A belt in a small indoor drive is tightened by pushing the motor's sliding plate sideways with an M4 screw against 130 N, and that screw needs a fixed abutment, 400 a year. The abutment stands on a flat plate with two M4 threads 16 mm apart; from the midpoint of these, the sliding plate's edge is nominally 7.5 mm away, moves 1.5 mm either way, and is 8 mm thick, lying on the same flat face. A running belt passes 16.5 mm above that face and nothing may touch it.

A block sawn from 6061-T6 flat bar is enough: 8 × 10 × 26 mm, with three holes drilled in a jig.

The 8 mm height equals the sliding plate's thickness, so a thread through the middle of the block pushes on the middle of the edge and doesn't lift it. It also keeps the M4 cap heads at 12 mm, 4.5 mm under the belt. Along the push the block is 10 mm, which gives the jack screw 2.5 diameters of thread and still leaves 1 mm to the plate at its nearest.

The holding screws sit 8 mm either side of the jack thread, so the 130 N is shared evenly between them. The length of 26 mm leaves 2.75 mm of metal beyond each 4.5 mm hole.

CAD program (build123d, mm):

```python
"""Jack block. The origin is its middle: the flat plate's face lies at x = -4, the two holding screws run along x and are spaced along z, and the sliding plate is toward +y."""

from dataclasses import dataclass
from build123d import *

JACK_BLOCK = (8, 10, 26)
JACK_BLOCK_PITCH = 16
PITCH = {2: 0.4, 3: 0.5, 4: 0.7, 5: 0.8, 6: 1}
CLEARANCE = {2: 2.4, 3: 3.4, 4: 4.5, 5: 5.5, 6: 6.6}
REAM_STOCK = 0.2
EDGE = 0.3
LEFT = (-1, 0, 0)
BACK = (0, 1, 0)


@dataclass(frozen=True)
class Holes:
    """Like holes in one face. depth: of the thread or reamed length, or the wall if they go through. sink: counterbore, across and deep."""

    name: str
    mouths: list
    into: tuple
    d: float
    depth: float
    kind: str = "drill"
    through: bool = True
    sink: tuple = (0, 0)

    @property
    def drill_d(self):
        return {"tap": round(self.d - PITCH.get(self.d, 0), 1), "ream": round(self.d) - REAM_STOCK, "drill": self.d}[self.kind]

    @property
    def drill_depth(self):
        return self.depth + (0 if self.through else 3 * PITCH[self.d] if self.kind == "tap" else 1)

    def section(self):
        """Half the section, as radius and depth."""
        r, (sink_d, sink_depth) = self.d / 2, self.sink
        if sink_d:
            mouth = [(sink_d / 2, 0), (sink_d / 2, sink_depth), (r, sink_depth)]
        else:
            mouth = [(r, 0)] if self.kind == "drill" else [(r + EDGE, 0), (r, EDGE)]
        core = self.drill_d / 2
        end = [(0, self.depth)] if self.through else [(core, self.depth), (core, self.drill_depth), (0, self.drill_depth + 0.6 * core)]
        return [(0, 0), *mouth, (r, self.depth), *end]

    def seats(self, place=Location(), lift=0):
        """Where the screws' heads bear once the piece stands at place, each with z out of its hole."""
        way = Vector(self.into)
        return [place * Location(Plane(Vector(p) + way * (self.sink[1] - lift), z_dir=-way)) for p in self.mouths]

    def threads(self):
        return [thread(self.d, p, tuple(Vector(p) + Vector(self.into) * self.depth)) for p in self.mouths]


def tapped(name, mouths, into, d, depth, through=False, sink=(0, 0)):
    return Holes(name, mouths, into, d, depth, "tap", through, sink)


def clear(name, mouths, into, screw, wall, sink=(0, 0)):
    return Holes(name, mouths, into, CLEARANCE[screw], wall, sink=sink)


def thread(d, start, end, male=False, pitch=None):
    return {"male": male, "d": d, "pitch": pitch or PITCH[d], "from": list(start), "to": list(end)}


def pair(pitch, middle=0):
    return (middle - pitch / 2, middle + pitch / 2)


def outline(corners):
    """A face through corners (u, v) or (u, v, radius)."""
    with BuildSketch() as face:
        with BuildLine():
            Polyline([c[:2] for c in corners], close=True)
        make_face()
        for r in {c[2] for c in corners if len(c) > 2 and c[2]}:
            spots = [Vector(c[:2]) for c in corners if len(c) > 2 and c[2] == r]
            fillet([v for v in face.vertices() if any((Vector(v) - s).length < 1e-4 for s in spots)], r)
    return face.sketch


def turned(section):
    """A solid of revolution about z through (radius, z)."""
    with BuildPart() as solid:
        revolve(Plane.XZ * outline(section), Axis.Z)
    return solid.part


def drill(*groups):
    """Cuts the holes in the piece that is being built."""
    for holes in groups:
        tool = turned(holes.section())
        with Locations(*(Plane(p, z_dir=holes.into) for p in holes.mouths)):
            add(tool, mode=Mode.SUBTRACT)


JACK_BLOCK_HOLES = clear("block screws", [(JACK_BLOCK[0] / 2, 0, z) for z in pair(JACK_BLOCK_PITCH)], LEFT, 4, JACK_BLOCK[0])
JACK_BLOCK_TAP = tapped("jack screw", [(0, -JACK_BLOCK[1] / 2, 0)], BACK, 4, JACK_BLOCK[1], through=True)

with BuildPart() as block:
    Box(*JACK_BLOCK)
    drill(JACK_BLOCK_HOLES, JACK_BLOCK_TAP)

result = block.part
```
